Nobody working indoors in an open transfer switch may touch the contactor's live terminals. Cover one row of four; 12,000 a year.

Measure down from the housing's 55.1 mm wide front face, and outward (y) from its middle. Screws with 7 mm heads stand at x = ±6.6 and ±19.8, y = 26, their tops at least 6.4 mm down. They must be tightened with the cover on. Each sits in a channel 11.6 mm wide, open at y = 33.6, where wires enter over a sill 14.9 mm down. Leave them 7 mm of height. The live contact under each screw reaches out to y = 31.

From y = 14 to 19 the channels narrow to 8.8 mm. Hot arc gas arrives there through holes whose top edges are 6.2 mm down; send it toward the wire entries. The lid overlaps to y = 20 with a 2 mm gap, and one 2.2 mm screw passes through at (−13.2, 16.5).

The cover must stop a 12 mm test finger yet admit a screwdriver and wires. It is a plate 55 × 19.5 mm with fingers hanging into the channels, moulded in PA6-GF30 V0 because it insulates and resists burning in the arc's gas.

The plate is 2 mm thick and fills the gap under the lid. The lid therefore holds 6 mm of its inner edge, and one screw, through a 2.4 mm hole, is enough.

Four 7 mm holes lie over the terminal screws. They pass a screwdriver but not a finger.

At the wire entries, fingers 11.2 mm wide hang 7 mm down. They leave 14.9 − 7 = 7.9 mm for the wire, too low for the test finger's 12 mm body. Its tapered tip still enters over 3 mm, and the live contact starts 33.5 − 31 = 2.5 mm inside. An empty entry is therefore not safe to touch: before the power is on, each must hold a wire with an insulated lug, or an insulating plug.

At the narrow end, fingers 8.2 mm wide hang 6 mm down and stop just above the gas holes. The gas passes beneath them toward the wire entries. The fingers taper 0.5° to leave the mould.

The model, in CadQuery:

```python
"""Finger guard. Covers four terminals; its inner fingers turn the arc's gas toward the wire mouths, away from the front.

The housing's front face is at z = TOP_Z, and z grows outward from it; the fingers hang toward smaller z.
"""

import cadquery as cq

DRAFT, WALL = 0.5, 2
CASE_W = 56
CASE_H = 68
TOP_Z = 76
POLE_PITCH, CHAMBER_W, TERMINAL_Y = 13.2, 11.6, 26
THROAT_Y = 14
PILLAR_L = 5
LID_SCREWS = [(-s * POLE_PITCH, s * (THROAT_Y + PILLAR_L / 2)) for s in (1, -1)]
POLE_XS = [(i - 1.5) * POLE_PITCH for i in range(4)]
NECK_W = 8.2


def fingers(w, h, length, y):
    """One finger per pole, hanging from the plate and narrowing by the draft."""
    return (
        cq.Workplane("XY", origin=(0, 0, TOP_Z))
        .pushPoints([(x, y) for x in POLE_XS])
        .rect(w, h)
        .extrude(-length, taper=DRAFT)
    )


inner, outer = THROAT_Y, CASE_H / 2 - 0.5
plate = (
    cq.Workplane("XY", origin=(0, 0, TOP_Z))
    .pushPoints([(0, (inner + outer) / 2)])
    .rect(CASE_W - 1, outer - inner)
    .pushPoints([(x, TERMINAL_Y) for x in POLE_XS])
    .circle(7 / 2)
    .pushPoints(LID_SCREWS[:1])
    .circle(2.4 / 2)
    .extrude(WALL)
)

result = (
    plate
    .union(fingers(NECK_W, 1.8, 6, inner + 0.9))
    .union(fingers(CHAMBER_W - 0.4, 1.5, 7, outer - 0.75))
)
```
